Thin motor wires come out of the middle of a spinning belt pulley in a welding robot's wrist joint and bend away across its face. Design a guard that keeps them from touching the pulley.

Heights count outward from the pulley's outer flange, which is 39.5 mm in diameter and turns at up to 5,600 rpm. The wires leave through a plastic tube, 15 mm outside diameter, that runs through the pulley and ends at 3 mm. The tube does not turn with the pulley. The inside of a cover lies at 12.5 mm, and the wires need most of that space.

There is no load beyond the wires' light push. The guard is fitted from outside, with the joint already together but before the wires are drawn through the tube. We build 1,000 robots a year.

The tube does not turn with the pulley, so it can carry the guard. A disc with a 14.9 mm bore presses onto the 15 mm tube from outside and needs no screw.

It is 42 mm across, just over a millimetre beyond the pulley's flange all round, so a wire that sags over the edge still misses it. Its flat back lies 0.5 mm off the flange and its front is level with the tube's end at 3 mm. That leaves 9.5 mm to the cover for the wires.

The front slopes down from the middle and falls away at the rim. Wires slide over it without meeting a step, and the disc is thickest, 2.5 mm, where it grips the tube. Acetal is smooth, insulates and springs enough for the press fit. At 1,000 a year the guard is simply turned from rod.

The model, in FreeCAD:

```python
"""Pulley guard. Z counts outward from the middle plane of the robot's arm; the outer face of the pulley's flange, the brief's zero, lies at Z = 125.5."""

import FreeCAD as App
import Part
from FreeCAD import Vector


def turn(profile):
    """Revolves a profile of (diameter, height) about the Z axis."""
    points = [Vector(d / 2, 0, z) for d, z in profile]
    face = Part.Face(Part.makePolygon(points + points[:1]))
    return face.revolve(Vector(0, 0, 0), Vector(0, 0, 1), 360)


PULLEY_GUARD = [(14.9, 126), (42, 126), (42, 126.7), (40, 127.5), (20, 128.5), (14.9, 128.5)]  # pressed on the cable tube; keeps the wires off the pulley

guard = turn(PULLEY_GUARD)

result = guard
Part.show(result)
```
